In each foot of a toy robot a small motor must be held against a gear frame, and the whole drive carried from the foot's far side. Datum: the motor axis at the frame's rear face; (y back, z up), depth away from the frame.
- Motor: 20.1 mm across, 15.1 over its upper and lower flats, 25 long; the last 5 mm is an end cap, 1 mm smaller both ways. Terminals at y +-6.6 stand 3 mm beyond, and a rear bearing 6.1 mm across stands 1.5 mm beyond.
- Frame: 2 mm thick, with 5.3 mm holes at (-23.6, 3.1) and (-26.9, -26.4). Beyond it the gear cover has 5.3 mm sockets in line, with floors 3 mm from the datum face and 2.9 mm holes.
- Foot shell: 5.4 mm pins on the same two lines start at depth 37.2; their 7.4 mm shoulders stand at 41.3.
- A 28 mm tyre turns about (-6.6, -24.9), depth 4.5 to 15.5.
- The shell leaves 13 mm above and 14 mm behind the axis.
- Peak motor torque 1.5 mN m; 120,000 a year.

One ABS moulding does three jobs: cup for the motor, nut for the case screws, and feet for the drive.

- The cup follows the can's flats, so the motor can't spin in it. Play on flats and sides is 0.35 mm at the mouth, and draft narrows it to 0.14 where the can ends, 20 mm in. The cup's corners have a radius of 4 mm for the can's edges, where the flats meet the round: they leave these 0.34 mm at the mouth and 0.13 mm at the can's end, where 5 mm corners would overlap them by 0.02 mm. It is 25 mm deep and holds the motor to the frame. Its floor is open at the terminals.
- Its wall is only 1.5 mm, because the tyre's top is 10.9 mm below the axis and the cup reaches 9.4. That leaves 1.5 mm.
- Two posts, 5.2 mm across, pass through the frame into the gear cover's sockets. Screws from the gear cover bite in their 2.08 mm pilot holes, so two screws clamp all three pieces.
- Behind the posts, two hollow legs run back to depth 41.2 and fit over the shell's pins.
- A 2.8 mm flange ties legs and cup together.

Everything is drawn along the motor axis, so a two-plate mould makes it without slides.

The part in OpenSCAD (millimetres):

```openscad
// Motor cover, drawn where it stands in the foot: x across, y back, z up from the ground.
// The brief's datum, the motor axis at the frame's rear face, is at (10, 58.07, 38.93); depth runs toward -x.

$fn = 96;
eps = 0.01;

THIN_WALL = 1.5;
RIB_DRAFT = 0.6;
PIN_DRAFT = 0.55;
SCREW_PILOT = 2.08;
SCREW_POST = 5.2;
SCREW_WELL = 5.5;
SCREW_TUBE = 8;
MODULE = 0.5;
MESH_PLAY = 0.05;
STAGES = [[10, 30], [10, 30], [10, 30], [12, 36]];  // from the motor to the wheel
STAGE_ANGLES = [190, 225, 270, 330];  // from each driver to its follower, seen from +x
TYRE = 28;
AXLE_AT = [51.5, TYRE / 2];

// The (y, z) of shaft k, counted from the motor
function shaft(k) = k == len(STAGES) ? AXLE_AT :
    shaft(k + 1) - (MODULE * (STAGES[k][0] + STAGES[k][1]) / 2 + MESH_PLAY)
                   * [cos(STAGE_ANGLES[k]), sin(STAGE_ANGLES[k])];

FRAME_X = [10, 12];
CASE_HALF = 31.2;
CASE_SCREWS = [[34.5, 42], [31.2, 12.5]];
DC_MOTOR_D = 20.1;  // can diameter
DC_MOTOR_FLATS = 15.1;  // thickness over the can's flats
DC_MOTOR_BODY = 25;  // length of the can and its end cap
MOTOR_TAB_X = 6.6;

CASE_SEAT_X = FRAME_X[1] + 1;
MOTOR_CRADLE = [DC_MOTOR_D + 0.7, DC_MOTOR_FLATS + 0.7];
CRADLE_R = 4;  // corners that clear the can's edges

rim = FRAME_X[0];
end = rim - DC_MOTOR_BODY;
motor = shaft(0);

// Stands a part drawn in (y, z), with its height along x, in the foot
module along_x() {
    rotate([90, 0, 90]) children();
}

// A round pin from start down to end, narrowing toward end by the draft
module rod(diameter, at, start, end, draft = 0) {
    translate([at[0], at[1], end])
        cylinder(h = start - end, r1 = diameter / 2 - tan(draft) * (start - end), r2 = diameter / 2);
}

// A rounded box from start down to end, narrowing toward end by the draft;
// over carries its sides on past start
module rounded_box(size, radius, at, start, end, draft = 0, over = 0) {
    hull()
        for (u = [-1, 1], v = [-1, 1])
            translate([at[0] + u * (size[0] / 2 - radius), at[1] + v * (size[1] / 2 - radius), end])
                cylinder(h = start + over - end,
                         r1 = radius - tan(draft) * (start - end),
                         r2 = radius + tan(draft) * over);
}

// The hole for a thread-forming screw, with its lead-in
module pilot(at, start, depth) {
    r = SCREW_PILOT / 2;
    translate([at[0], at[1], start])
        rotate_extrude()
            polygon([[0, 0.3], [0, -depth], [r - tan(PIN_DRAFT) * depth, -depth], [r, -0.3], [r + 0.6, 0.3]]);
}

along_x()
difference() {
    union() {
        rounded_box(MOTOR_CRADLE + 2 * [THIN_WALL, THIN_WALL], CRADLE_R + THIN_WALL,
                    motor, rim, end - THIN_WALL, RIB_DRAFT);

        // the flange that ties cup and legs
        translate([0, 0, rim - 2.8])
            linear_extrude(2.8)
                polygon([[28, 12], [35, 12], [41, 28], [52, 31], [52, 46], [34, 45], [31, 41]]);

        for (at = CASE_SCREWS) {
            rod(SCREW_TUBE + 0.8, at, rim, -CASE_HALF, RIB_DRAFT);
            rod(SCREW_POST, at, CASE_SEAT_X, CASE_SEAT_X - 4);
        }
    }

    rounded_box(MOTOR_CRADLE, CRADLE_R, motor, rim, end, RIB_DRAFT, over = eps);

    // for the terminals and the rear bearing
    rounded_box([2 * (MOTOR_TAB_X + 1.6), 2 * 3.6], 2, motor, end, end - 3, over = eps);

    for (at = CASE_SCREWS) {
        pilot(at, CASE_SEAT_X, 11.5);
        rod(SCREW_WELL - 0.55, at, 0, -40, -RIB_DRAFT);
    }
}
```
